This is the sloping length of the arm that carries a rover's front left wheel. Measured from the wheel's upright steering axis and the ground, it starts 210 mm along the arm at a height of 766 mm, on the end of a level tube 50 mm square. It ends 510 mm along, at 638.5 mm, on an upright plate that stands square to the direction of travel. Seen from above, the arm makes 57° with the axle line. Two cheek plates will stiffen the last 90 mm of its flanks. The wheel can push up with 2.4 kN, up to 35 mm beyond the steering axis, and a 14 mm harness must run inside, out of the mud. Forty are made a year.

A closed tube suits both the harness and a load that bends and twists at once. I take S355 box tube, 50 x 50 x 5, so that its faces run on from those of the level tube.

The arm drops 127.5 mm over 300 mm, a slope of 23°, and measures 326 mm along its middle. The highest stress in the plain tube is where the cheeks end: 2.4 kN x 455 mm = 1.1 kN m, on a section modulus of 11.3 cm³, makes 97 MPa.

The upper end is sawn at half the slope, 11.5°, so that both tubes meet on the same outline. The lower end meets an upright plate while the tube runs askew and downhill, so it needs a compound mitre of about 35° across and 23° in height. A saw makes both cuts, and no bending tool is needed.

The part in build123d (millimetres):

```python
"""Front left arm, laid along x: the origin is the middle of its upper end, and x runs down the slope to the root plate."""

from math import atan2, cos, degrees, radians, sin, tan
from build123d import *

WHEELBASE = 1760
TRACK = 980
FRONT_ARM_ANGLE, REAR_ARM_ANGLE = 57, 33  # in plan, from the x axis
POST = 60
POST_Y = (-400, 350)
TAIL_X = 125
HARD_POINT_T = 10
ROOT_T = 12
FRONT_ROOT_Y = POST_Y[0] - POST / 2 - HARD_POINT_T - ROOT_T
REAR_ROOT_X = TAIL_X + ROOT_T
ARM, ARM_WALL, ARM_Z, ARM_BEND, ARM_SLOPE = 50, 5, 766, 210, 23
FRONT_REACH = (WHEELBASE / 2 + FRONT_ROOT_Y) / sin(radians(FRONT_ARM_ANGLE))  # kingpin to root plate, in plan
REAR_REACH = (TRACK / 2 - REAR_ROOT_X) / cos(radians(REAR_ARM_ANGLE))
FRONT_ROOT_X = TRACK / 2 - FRONT_REACH * cos(radians(FRONT_ARM_ANGLE))
REAR_ROOT_Y = WHEELBASE / 2 - REAR_REACH * sin(radians(REAR_ARM_ANGLE))
CUT = Mode.SUBTRACT


def box_section(size, wall):
    with BuildSketch() as section:
        RectangleRounded(size, size, 1.5 * wall)
        RectangleRounded(size - 2 * wall, size - 2 * wall, 0.5 * wall, mode=CUT)
    return section.sketch


def slope(angle):
    return tan(radians(angle))


def arm_heading(sx, sy):
    """The direction from a kingpin along its arm, in plan."""
    angle = radians(FRONT_ARM_ANGLE if sy < 0 else REAR_ARM_ANGLE)
    return round(degrees(atan2(-sy * sin(angle), -sx * cos(angle))))


def head_place(sx, sy, z=0):
    """On a kingpin, with x along the arm."""
    return Pos(sx * TRACK / 2, sy * WHEELBASE / 2, z) * Rot(0, 0, arm_heading(sx, sy))


def arm_height(reach):
    return ARM_Z - (reach - ARM_BEND) * slope(ARM_SLOPE)


def sawn_tube(size, wall, length, start=(0, 0), end=(0, 0)):
    """A box tube along x from 0; each end leans by (mitre, bevel), along y and z."""
    cut = lambda x, lean: Plane((x, 0, 0), z_dir=(1, -slope(lean[0]), -slope(lean[1])))
    with BuildPart() as tube:
        extrude(Plane.YZ.offset(-2 * size) * box_section(size, wall), length + 4 * size)
        split(bisect_by=cut(0, start), keep=Keep.TOP)
        split(bisect_by=cut(length, end), keep=Keep.BOTTOM)
    return tube.part


ARM_KNEE = Pos(ARM_BEND, 0, ARM_Z) * Rot(0, ARM_SLOPE, 0)


def root_place(sx, sy):
    """The middle of a root plate's outer face; z looks away from the frame, y up."""
    if sy < 0:
        return Plane((sx * FRONT_ROOT_X, FRONT_ROOT_Y, arm_height(FRONT_REACH)), x_dir=(1, 0, 0), z_dir=(0, -1, 0)).location
    return Plane((sx * REAR_ROOT_X, REAR_ROOT_Y, arm_height(REAR_REACH)), x_dir=(0, sx, 0), z_dir=(sx, 0, 0)).location


def arm_cuts(sx, sy):
    """Length, start and end of an arm's sloping tube."""
    root = Plane((head_place(sx, sy) * ARM_KNEE).inverse() * root_place(sx, sy))
    normal = root.z_dir
    return root.origin.X, (0, -ARM_SLOPE / 2), (degrees(atan2(normal.Y, -normal.X)), degrees(atan2(normal.Z, -normal.X)))


result = sawn_tube(ARM, ARM_WALL, *arm_cuts(1, -1))
```
